Two small lamps shine backward through 16.5 mm holes in a painted plastic panel at the rear of a tractor's left fender. They need a coloured cover that keeps water out. The panel is gently curved and swings forward by about 125 mm over 300 mm of width. Measured along it from the cover's inner end, the holes lie at about 141 and 286 mm, both at nearly the same height. There is room for a cover 350 mm long and 60 mm high. Each lamp gives off 3 W. The place gets sun, mud and pressure washing, and now and then a branch. Ten are needed a year.

One strip over both holes seals them with a single glue line. It is formed from 3 mm coloured polycarbonate, which stands 3 W lamps and a blow from a branch, and then routed to shape. The sheet must be a grade with a UV-protected face, laid outward, since plain polycarbonate yellows and turns brittle in the sun. For ten a year the mould can be a simple block with the panel's own curve.

The cover lies on the panel's outer face with a glue line of 0.15 mm. It follows the curve at an even thickness, so the glue is equally thin everywhere.

It is 325 mm long, 44 mm high at the inner end and 32 mm at the outer. Even at the outer lamp, where it is narrowest, more than 7 mm of glued land remains above and below the hole, which is what keeps the water out. The corners are rounded to 12 mm, since a sharp corner is where a water jet would start to lift the strip.

The part in build123d (millimetres):

```python
"""Fender lens left.

The points below are the tractor's: X to its left, Y to the rear, Z up, from the ground under the rear axle.
The solid keeps that origin but is turned: X runs along the panel toward the tractor's middle, Y up, Z backward out of the panel. The cover's inner end lies at about X = -357.
"""

import math
from collections import namedtuple
from functools import cache
from build123d import *

WALL = 4
BOND = 0.15  # glue line
TAIL_EDGE = 1130
FENDER_BAND = [
    [(470, 440, 1100), (720, 385, 1110), (900, 300, 1130), (1040, 205, 1155), (1150, 110, 1170)],
    [(480, 497, 1165), (745, 432, 1165), (920, 335, 1172), (1052, 226, 1182), (1158, 122, 1188)],
    [(480, 497, 1245), (745, 432, 1238), (920, 335, 1222), (1052, 226, 1210), (1158, 122, 1204)],
    [(465, 430, 1320), (715, 375, 1305), (898, 295, 1272), (1040, 203, 1240), (1150, 110, 1222)]]
Panel = namedtuple("Panel", "net frame trim rim windows lift wall corner", defaults=(None, (), 0, WALL, 0))


def facing(*way):
    return Plane((0, 0, 0), Vector(0, 0, 1).cross(Vector(way)), way)


def lines(*points):
    return [[a, b] for a, b in zip(points, points[1:] + points[:1])]


FENDER_SEAM = [(1112, 165, 1191), (1069, 202, 1211), (963, 276, 1236), (838, 354, 1248), (697, 417, 1259), (560, 453, 1266)]
carrier_foot = [(1108, 164, 1178), (1000, 252, 1160), (850, 345, 1140), (700, 412, 1130), (572, 445, TAIL_EDGE)]
FENDER_CARRIER = Panel(FENDER_BAND, facing(0.45, 1, 0), [FENDER_SEAM, [FENDER_SEAM[-1], (548, 476, 1200), carrier_foot[-1]], carrier_foot[::-1], [carrier_foot[0], FENDER_SEAM[0]]])
FENDER_LENS = Panel(FENDER_BAND, FENDER_CARRIER.frame, lines((600, 465, 1216), (900, 340, 1204), (900, 336, 1172), (600, 460, 1172)), lift=3 + BOND, wall=3, corner=12)


def blend(points, t):
    """The point at t (0 at the first control point, 1 at the second, and so on) of a uniform cubic B-spline."""
    padded = [[2 * a - b for a, b in zip(points[0], points[1])], *points, [2 * a - b for a, b in zip(points[-1], points[-2])]]
    k = max(0, min(int(t), len(points) - 2))
    s = t - k
    weights = ((1 - s) ** 3, 3 * s**3 - 6 * s * s + 4, -3 * s**3 + 3 * s * s + 3 * s + 1, s**3)
    return [sum(w * p[i] for w, p in zip(weights, padded[k : k + 4])) / 6 for i in range(3)]


def spot(net, u, v):
    return Vector(blend([blend(row, v) if abs(k - min(max(u, 0), len(net) - 1)) < 3 else row[0] for k, row in enumerate(net)], u))


def normal(net, u, v):
    at = spot(net, u, v)
    return (spot(net, u + 1e-4, v) - at).cross(spot(net, u, v + 1e-4) - at).normalized()


def steps(a, b, per_span):
    count = max(round((b - a) * per_span), 6)
    return [a + (b - a) * k / count for k in range(count + 1)]


@cache
def lattice(net):
    """(u, v, point) all over a net, and a little beyond its border."""
    return [(u, v, blend(column, u)) for v in steps(-0.25, len(net[0]) - 0.75, 8) for column in [[blend(row, v) for row in net]] for u in steps(-0.25, len(net) - 0.75, 8)]


def trim_line(panel, gap=0):
    """The panel's outline as seen along its pull."""
    with BuildSketch(mode=Mode.PRIVATE) as sketch:
        with BuildLine():
            for stroke in panel.trim:
                points = [tuple(panel.frame.to_local_coords(Vector(p)))[:2] for p in stroke]
                closed = math.dist(points[0], points[-1]) < 1e-6
                Line(points) if len(points) == 2 else Spline(points[:-1] if closed else points, periodic=closed)
        make_face()
        if panel.corner:
            fillet(sketch.vertices(), panel.corner)
        if gap:
            offset(amount=gap)
    return sketch.sketch


def skin(panel, depth=0, margin=45):
    """The patch of the net round a panel, in the panel's frame, depth under its outer face."""
    frame, box = panel.frame, trim_line(panel).bounding_box()
    low = min(frame.to_local_coords(Vector(p)).Z for stroke in panel.trim for p in stroke) if panel.rim is None else panel.rim
    axes = [(tuple(a), a.dot(frame.origin)) for a in (frame.x_dir, frame.y_dir, frame.z_dir)]
    local = [(u, v, [a[0] * p[0] + a[1] * p[1] + a[2] * p[2] - o for a, o in axes]) for u, v, p in lattice(tuple(map(tuple, panel.net)))]
    us, vs = zip(*[(u, v) for u, v, (x, y, z) in local if box.min.X - margin < x < box.max.X + margin and box.min.Y - margin < y < box.max.Y + margin and z > low - margin])
    out = math.copysign(1, normal(panel.net, sum(us) / len(us), sum(vs) / len(vs)).dot(frame.z_dir)) * (panel.lift - depth)
    net, points = [[tuple(frame.to_local_coords(Vector(p))) for p in row] for row in panel.net], []
    for v in steps(min(vs), max(vs), 4):
        column, beside = ([blend(row, t) for row in net] for t in (v, v + 1e-4))
        points.append([at + (Vector(blend(column, u + 1e-4)) - at).cross(Vector(blend(beside, u)) - at).normalized() * out for u in steps(min(us), max(us), 4) for at in [Vector(blend(column, u))]])
    return Face.make_surface_from_array_of_points(points, tol=0.02)


def formed(panel, holes=()):
    """A sheet of even wall on the net, trimmed along its pull. Holes: (point, way, diameter) in the tractor's frame."""
    face = skin(panel)
    inward = -math.copysign(panel.wall, face.normal_at(0.5, 0.5).Z)
    sheet, outline, windows = Solid.thicken(face, inward), trim_line(panel), [trim_line(w, BOND) for w in panel.windows]
    reach = sheet.bounding_box(optimal=False)
    floor = reach.min.Z - 1 if panel.rim is None else panel.rim
    with BuildPart() as part:
        add(sheet, clean=False)
        extrude(Pos(Z=floor) * (outline - windows if windows else outline), reach.max.Z + 1 - floor, dir=(0, 0, 1), mode=Mode.INTERSECT, clean=False)
        for at, way, d in holes:
            with Locations(panel.frame.location.inverse() * Plane(at, z_dir=way).location):
                Cylinder(d / 2, 40, mode=Mode.SUBTRACT)
    return part.part


@cache
def make_fender_lens_left():
    return formed(FENDER_LENS)


result = make_fender_lens_left()
```
